Design the stationary iron core of a two-pole series motor, 230 V and 50 Hz, for a hand-held stone saw.

Use the motor's axis and the core's front face as datum.

- The armature is 42 mm across and 50 mm long, level with the core, and spins at up to 26,700 rpm.
- Four ribs in the plastic housing, 90° apart, grip the core on a 71.92 mm circle.
- Two 4.2 mm screws pass through from the front, 31 mm from the axis, at 0° and 180°. Each lines up with a rib. They pull the core onto bosses at its rear face.
- The poles stand at 90° and 270°. Each is wound in place with 135 turns, which need about 110 mm² on each side of the pole.

When the blade is pinched with 4 N m, the 18:37 gears leave 4 × 18 / 37 = 1.95 N m on the core. Cooling air flows past it. The yearly need is 60,000.

The field reverses with the mains, so a solid core would heat up from eddy currents. I stack 100 stampings of 0.5 mm M400-50A sheet, interlocked, to the armature's 50 mm length. One section runs all along.

- **Bore:** 43 mm, a 0.5 mm air gap round the armature.
- **Poles:** 22 mm wide. Horns 2 mm thick spread each pole's face over about 112° of the armature and keep the coil from falling inward.
- **Winding room:** 6.5 mm between horn and yoke. The facing horn tips are 24 mm apart, which lets the wire in.
- **Yoke:** 6 mm wide, 72 mm outside. That is 0.08 mm over the ribs' circle, so the ribs grip it.
- **Screw holes:** 4.5 mm, midway between the poles and clear of the coils. A hole alone would narrow the flux path, so a round pad on the inside restores it: 2.75 + 3.25 = 6 mm of steel.

The pinch puts only 1.95 / 0.062 = 31 N on each screw, even without the ribs' grip.

CAD program (build123d, mm):

```python
"""Stator stack."""

from build123d import *

STACK_L = 50
STATOR_R = 36
ROTOR_R = 21
AIR_GAP = 0.5
YOKE_R = 30
HORN_R = 23.5
POLE_W = 22
STATOR_SCREW_R = 31

with BuildPart() as p:
    with BuildSketch():
        Circle(STATOR_R)
        Circle(YOKE_R, mode=Mode.SUBTRACT)
        Circle(HORN_R)
        Rectangle(2 * HORN_R + 2, 24, mode=Mode.SUBTRACT)
        Rectangle(POLE_W, 2 * YOKE_R + 2)
        Circle(ROTOR_R + AIR_GAP, mode=Mode.SUBTRACT)
        with PolarLocations(STATOR_SCREW_R - 1, 2):  # the yoke keeps its width round each hole
            Circle(4.5)
        with PolarLocations(STATOR_SCREW_R, 2):
            Circle(2.25, mode=Mode.SUBTRACT)
    extrude(amount=STACK_L)

result = p.part
```
